- One channel of a 96-channel air pipette: a piston works in its upper part, and a disposable tip is pushed on below.
- Datum: lower end, z 0.
- Tip: mouth at z 7, bore 5.2 mm there, narrowing 0.07 mm per mm downward. It must seat at that depth, seal, and come off again, with 6 N at most.
- Piston: 4 mm, ground; its end travels between z 15 and 41. It must be sealed at the top.
- Holder: 6 mm bore from z 20.5 up to a shoulder at z 42.25.
- A soft pad with a 4.6 mm hole presses on the top at z 45.25, with about 7 N.
- A stripper slides round it: 5.9 mm bores at z 8 to 12, 6.4 mm bores above them to z 20, all moving 6 mm down.
- Neighbours stand 9 mm away. Humid air, traces of ethanol.
- 19,200 a year.

At 19,200 a year this is bar work. I turn it from stainless 303, which cuts freely and stands the damp.

The cone copies the tip's bore with 0.05 mm of play, from 4.7 mm just above a 0.5 mm chamfer at its end. A step to 5.6 mm at z 7 stops the tip. The cone doesn't grip: a 1 mm O-ring in a groove 3.3 mm across, at z 4.5, does that. The tip's bore there is 5.03 mm, so the ring is squeezed 14%.

The 5.6 mm neck runs up to z 12.5 and lets the stripper pass. Above it the body is 5.96 mm, for the holder.

The piston bore is 4.3 mm, so only the seal touches the piston. That seal, of 1.2 mm cord, lies in a 6 mm recess open at the top and is squeezed 17%; the pad closes it. Bore and recess are therefore cut from one end in one chucking. A 7.7 mm flange carries the barrel, and a 1.6 mm airway joins the two ends.

The part in OpenSCAD (millimetres):

```openscad
// Barrel. Cylinder and tip cone in one, with a gland for the piston seal and a groove for the tip seal.

$fn = 96;

function pair(half, about = 0) = [about - half, about + half];

BLOCK_H = 35;
BLOCK_AT = [0, 0, 220];
STRIPPER_T = 4;
STRIPPER_AT = BLOCK_AT - [0, 0, STRIPPER_T];
TIP_Z = STRIPPER_AT.z - 1;
TIP_MOUTH = 5.2;
TIP_TAPER = 0.07;
CONE_SEAT = 7;
CONE_PLAY = 0.05;
CONE_NOSE = 0.5;
NECK_D = 5.6;
NECK_Z = 12.5;
NECK_STEP = 0.5;
RING_Z = 4.5;
GROOVE_D = 3.3;
GROOVE_W = 1.3;
BARREL_Z = TIP_Z - CONE_SEAT;
PISTON_HOLE = 4.3;
PAD_T = 2;
PAD_SQUEEZE = 0.25;
PAD_ROOM = PAD_T - PAD_SQUEEZE;
SEAL_AT = BLOCK_AT + [0, 0, BLOCK_H];
BARREL_L = SEAL_AT.z - PAD_ROOM - BARREL_Z;
BARREL_D = 5.96;
FLANGE_D = 7.7;
FLANGE_H = 3;
BORE_DEPTH = 31;
AIR_WAY = 1.6;
GLAND_D = 6;
GLAND_W = 1.35;

// The tip cone's radius at a height over its end.
function cone(z) = (TIP_MOUTH - CONE_PLAY - TIP_TAPER * (CONE_SEAT - z)) / 2;

module barrel() {
    groove = pair(GROOVE_W / 2, RING_Z);
    low = groove[0];
    high = groove[1];
    body = BARREL_D / 2;
    neck = BARREL_L - FLANGE_H;
    floor = BARREL_L - BORE_DEPTH;
    point = (PISTON_HOLE - AIR_WAY) / 2 / tan(70);

    rotate_extrude()
        polygon([
            [AIR_WAY / 2, 0],
            [cone(0) - CONE_NOSE, 0],
            [cone(CONE_NOSE), CONE_NOSE],
            [cone(low), low],
            [GROOVE_D / 2, low],
            [GROOVE_D / 2, high],
            [cone(high), high],
            [cone(CONE_SEAT), CONE_SEAT],
            [NECK_D / 2, CONE_SEAT],
            [NECK_D / 2, NECK_Z],
            [body, NECK_Z + NECK_STEP],
            [body, neck],
            [FLANGE_D / 2, neck],
            [FLANGE_D / 2, BARREL_L],
            [GLAND_D / 2, BARREL_L],
            [GLAND_D / 2, BARREL_L - GLAND_W],
            [PISTON_HOLE / 2, BARREL_L - GLAND_W],
            [PISTON_HOLE / 2, floor],
            [AIR_WAY / 2, floor - point]
        ]);
}

barrel();
```
